One finger pulls this part to free a plug from its cage. In mm, x from the plug's nose, z up, cable axis z 5.
- Housing tunnel: 12.1 wide, z 9–10.65, from a front wall at x 48.3, with a window 7 wide in its middle for the fork, to the open rear at x 57.5.
- Ahead of it, a bed at z 9 and two grooves, 1.5 wide, y ±2.1, closed in front at x 42.7, each with a 21° ramp rising rearward from x 43.4, z 8.
- Latch face z 9.85. Fixed post between the grooves: 2.65 wide, top z 10.5, rear x 45. At rest, stay below the latch face ahead of x 47.5; when pulled, lift the cage's 3 N tongue over the post.
- Rear stops: x 55.9, from y ±3.6 outward. Two Ø1.5 springs, 6.7 long, bear on them at y ±5.2 and may shorten by 3.
- Boot: Ø8 to Ø6.8, x 57.8–85.
- Next plug 16.25 away; pulled, end before x 112.
- Finger: up to 30 N. 400,000 a year.

Slider, spring hinge and strap can be one moulding if the material bends, so this is PA6, with the parting along the middle of fork, strap and loop.

Lugs meet the rear stops after 2.5 mm, inside the springs' 3 mm. Over that travel the cams climb the ramps and raise the prongs about 0.9 mm, from z 9.8 to 0.2 above the post. The fork hangs on a leaf 4.3 long and 0.65 thick, which strains about 1%.

Wings 0.9 thick push the springs and stop on the front wall.

The strap is 0.8 thick and dives below the boot, which passes through an eye 9.2 wide. A hard pull bends this dive straight against the boot.

The loop is 15.6 wide, 0.6 from its neighbour when both lie straight. Pulled, it ends at x 104, or about 107 with the dive straightened. Its 1.5 mm end bar is the weak spot: 30 N bends it at about 106 MPa, so it will bow and has to be tested.

The model, in CadQuery:

```python
"""Pull tab."""

import cadquery as cq
from math import atan2, cos, radians, sin, tan

BODY_H = 8.55
STOP = 47.5
BACK = 1.3
FACE = BACK + BODY_H  # the latch side
PLAY, CLEAR, RUN = 0.05, 0.1, 0.2  # gaps: at seats, at located pieces, and where nylon slides
HEAD_L = 10
HEAD_H = 11.4
ROOF_T = 0.75
END = STOP + HEAD_L
ROOF = HEAD_H - ROOF_T
LEAD_IN = 0.3
HEAD_WALL = 0.8
TUNNEL_W = 12.1
BED = 9
TOWER_X = 55.9
PRONG_X, PRONG_Y, PRONG_W, CROTCH_X, SHOULDER_X, FORK_W, FORK_T, STEP_H = 42.9, 2.1, 1.2, 45.4, 47.6, 6.6, 0.65, 0.25
TIP_L, TIP_TOP, SLIDER_TOP, FORK_UNDER = 1.2, FACE - PLAY, ROOF - RUN, BED + PLAY
FORK_TOP = FORK_UNDER + FORK_T
STROKE = 2.5
CAM_Z = BED - 1
HEEL_X = PRONG_X + 0.5
CAM_L = 1.7
LEAF_X, LEAF_ROOT, LEAF_W = 48, 52.3, 4.4  # the spring that carries the fork
SLIDER_W, RUNNER_W, RUNNER_Z, LUG_W = 6.8, 0.9, BED + CLEAR, 8.7
WING_X, WING_T, WING_W, WING_BEVEL = STOP + HEAD_WALL, 0.9, TUNNEL_W - 2 * RUN, 0.6
STRAP_X, STRAP_T, STRAP_W, STRAP_FRONT_W, ARM_X, ARM_END, NECK_X, NECK_W = 58.5, 0.8, 13.5, 10, 67, 77.5, 89.5, 5.4
STRAP_HIGH, STRAP_LOW, DIVE_X, DIVE_END, DIVE_R = SLIDER_TOP - STRAP_T / 2, 0.8, 66.3, 75.5, 10
EYE_X, EYE_L, EYE_W = 61.5, 18, 9.2
LOOP_X, HIP_X, LOOP_END, HIP_Y, LOOP_Y, LOOP_CUP, LOOP_R, LOOP_D = 86.5, 94.5, 100, 6.5, 7.4, 16, 2, 1.5
SPRING_X = WING_X + WING_T


def lean(height, angle):
    """How far a sloping wall leans over that height."""
    return height * tan(radians(angle))


def strap_profile():
    """The strap, seen from the side: it dives from the head's roof to below the boot."""
    dive = atan2(STRAP_HIGH - STRAP_LOW, DIVE_END - DIVE_X)
    reach = DIVE_R * tan(dive / 2)
    crest_x, crest_z = DIVE_X - reach, STRAP_HIGH - DIVE_R  # centres of the two bends
    dip_x, dip_z = DIVE_END + reach, STRAP_LOW + DIVE_R
    wide, tight = DIVE_R + STRAP_T / 2, DIVE_R - STRAP_T / 2
    dx, dz = sin(dive), cos(dive)
    return (
        cq.Workplane("XZ")
        .moveTo(LEAF_ROOT, crest_z + wide)
        .lineTo(crest_x, crest_z + wide)
        .tangentArcPoint((crest_x + wide * dx, crest_z + wide * dz), relative=False)
        .lineTo(dip_x - tight * dx, dip_z - tight * dz)
        .tangentArcPoint((dip_x, dip_z - tight), relative=False)
        .lineTo(NECK_X, dip_z - tight)
        .lineTo(NECK_X, dip_z - wide)
        .lineTo(dip_x, dip_z - wide)
        .tangentArcPoint((dip_x - wide * dx, dip_z - wide * dz), relative=False)
        .lineTo(crest_x + tight * dx, crest_z + tight * dz)
        .tangentArcPoint((crest_x, crest_z + tight), relative=False)
        .lineTo(LEAF_ROOT, crest_z + tight)
        .close()
    )


def rounded_loop(points, radii):
    """Closed wire through the points in space, each corner rounded with its own radius."""
    points = [cq.Vector(*p) for p in points]
    arcs = []
    for i, (corner, radius) in enumerate(zip(points, radii)):
        back = (points[i - 1] - corner).normalized()
        ahead = (points[(i + 1) % len(points)] - corner).normalized()
        half = back.getAngle(ahead) / 2
        reach = radius / tan(half)
        middle = corner + (back + ahead).normalized() * (radius / sin(half) - radius)
        arcs.append((corner + back * reach, middle, corner + ahead * reach))
    edges = []
    for i, arc in enumerate(arcs):
        edges.append(cq.Edge.makeLine(arcs[i - 1][2], arc[0]))
        edges.append(cq.Edge.makeThreePointArc(*arc))
    return cq.Wire.assembleEdges(edges)


inner, outer, edge, lug_x = PRONG_Y - PRONG_W / 2, PRONG_Y + PRONG_W / 2, SLIDER_W / 2, TOWER_X - STROKE

# Side profile of cams, fork, leaf and strap
strap = strap_profile().extrude(STRAP_W, both=True)
fork = (
    cq.Workplane("XZ")
    .polyline([
        (PRONG_X, TIP_TOP), (PRONG_X, CAM_Z + LEAD_IN), (PRONG_X + LEAD_IN, CAM_Z), (HEEL_X, CAM_Z), (HEEL_X + CAM_L, FORK_UNDER), (STOP, FORK_UNDER),
        (LEAF_X, FORK_UNDER + STEP_H), (LEAF_ROOT, SLIDER_TOP - FORK_T), (LEAF_ROOT, SLIDER_TOP), (LEAF_X, FORK_TOP + STEP_H), (SHOULDER_X, FORK_TOP + STEP_H),
        (SHOULDER_X - STEP_H, FORK_TOP), (PRONG_X + TIP_L, FORK_TOP), (PRONG_X + TIP_L - RUN, TIP_TOP),
    ])
    .close()
    .extrude(STRAP_W, both=True)
)

# Their outline, with the eye that the boot passes through
outline = (
    cq.Workplane("XY")
    .moveTo(NECK_X, 0)
    .lineTo(NECK_X, NECK_W / 2)
    .spline([(ARM_END, STRAP_W / 2)], tangents=[(-1, 0), (-1, 0)], includeCurrent=True)
    .lineTo(ARM_X, STRAP_W / 2)
    .tangentArcPoint((STRAP_X, STRAP_FRONT_W / 2), relative=False)
    .polyline([
        (STRAP_X, edge), (LEAF_ROOT, edge), (LEAF_ROOT, LEAF_W / 2), (LEAF_X + (FORK_W - LEAF_W) / 2, LEAF_W / 2),
        (LEAF_X, FORK_W / 2), (SHOULDER_X, FORK_W / 2), (SHOULDER_X, outer), (PRONG_X, outer), (PRONG_X, inner), (CROTCH_X, inner), (CROTCH_X, 0),
    ], includeCurrent=True)
    .mirrorX()
    .extrude(HEAD_H)
)
eye = cq.Workplane("XY").center(EYE_X + EYE_L / 2, 0).slot2D(EYE_L, EYE_W).extrude(HEAD_H)
tab = strap.union(fork).intersect(outline.cut(eye))

# On each side a wing for the spring, an arm that guides it and ends as the stop lug, and a runner
wings = (
    cq.Workplane("XY", origin=(0, 0, RUNNER_Z))
    .polyline([
        (WING_X, WING_W / 2), (WING_X, edge + WING_BEVEL), (WING_X + WING_BEVEL, edge), (LEAF_ROOT, edge), (LEAF_ROOT, edge - RUNNER_W), (END, edge - RUNNER_W),
        (END, edge), (lug_x, edge), (lug_x, LUG_W / 2), (SPRING_X, LUG_W / 2), (SPRING_X, WING_W / 2),
    ])
    .close()
    .extrude(SLIDER_TOP - RUNNER_Z)
    .mirror("XZ", union=True)
)
tab = tab.union(wings)

# Three-cornered finger loop, cupped round the cable
side = [(x, y, STRAP_LOW + lean(y, LOOP_CUP)) for x, y in ((HIP_X, HIP_Y), (LOOP_END, LOOP_Y))]
path = rounded_loop(
    [(LOOP_X, 0, STRAP_LOW - 0.3), *side, (LOOP_END + 0.5, 0, STRAP_LOW), *[(x, -y, z) for x, y, z in side[::-1]]],
    [n * LOOP_R for n in (1, 4, 1, 3, 1, 4)],
)
start = path.Edges()[0]
loop = (
    cq.Workplane(cq.Plane(origin=start.startPoint(), normal=start.tangentAt(0)))
    .circle(LOOP_D / 2)
    .sweep(path)
)

result = tab.union(loop)
```
